Three proximity switches must tell a controller where a rocking shaft stands. Design what holds them.

The datum is the shaft's axis. A cam on the shaft has its tip at 74 mm radius and stops at 60, 90 and 120 degrees. The cam's mid-plane is 20 mm from the flat face of a 20 mm steel plate, which is fixed relative to the switches. At 92 mm radius that plate offers metal from about 60 to 150 degrees.

The switches are M12x1 barrels, 40 mm long, with 4 mm range and 18 mm of thread in front of the lock nut, which is 17 mm across flats. Each should look straight at the axis, with about 2 mm to the cam.

Vibration only. 120 a year.

All three switches need the same gap and must point at the axis. A strip curved about that axis gives both without three separate brackets.

It is S235 strip, 4 x 40 mm, cut flat, rolled to an inside radius of 90 mm and then tapped. The nuts bear on the outside at 94 mm; 18 mm of barrel brings the tips to 76 mm, 2 mm from the cam.

The M12x1 holes are at 60, 90 and 120 degrees. Four millimetres give four turns, so each gap can be trimmed by turning the barrel. The 40 mm width puts the holes in the cam's mid-plane when one edge is welded to the plate.

The arc spans 96 degrees, 18 beyond each outer switch, which keeps the outer nuts well clear of its ends. A flat nut touches the round outside only along the crown, with about 0.4 mm of air at its flats, so the nuts need threadlocker against the vibration. One end runs past the plate and is carried by the strip alone.

The model, in OpenSCAD:

```openscad
// Switch arc.

$fn = 96;

SWITCH_D = 12;
LINK_ANGLE = 50;
LINK_PARKED = 20;
LINK_OUT = 80;
ARC_R = 90;
ARC_T = 4;
ARC_W = 40;
ARC_SPAN = 96;
ARC_SWITCHES = [for (angle = [LINK_PARKED, LINK_ANGLE, LINK_OUT]) 90 + LINK_ANGLE - angle];  // the cam's stops: 120, 90 and 60 degrees

module hole(d, angle, depth) {
    rotate([0, 90, angle])
        cylinder(d = d, h = depth);
}

difference() {
    rotate([0, 0, 90 - ARC_SPAN / 2])
        rotate_extrude(angle = ARC_SPAN, $fn = 360)
            translate([ARC_R, -ARC_W / 2])
                square([ARC_T, ARC_W]);
    for (angle = ARC_SWITCHES)
        hole(SWITCH_D, angle, 2 * ARC_R);
}
```
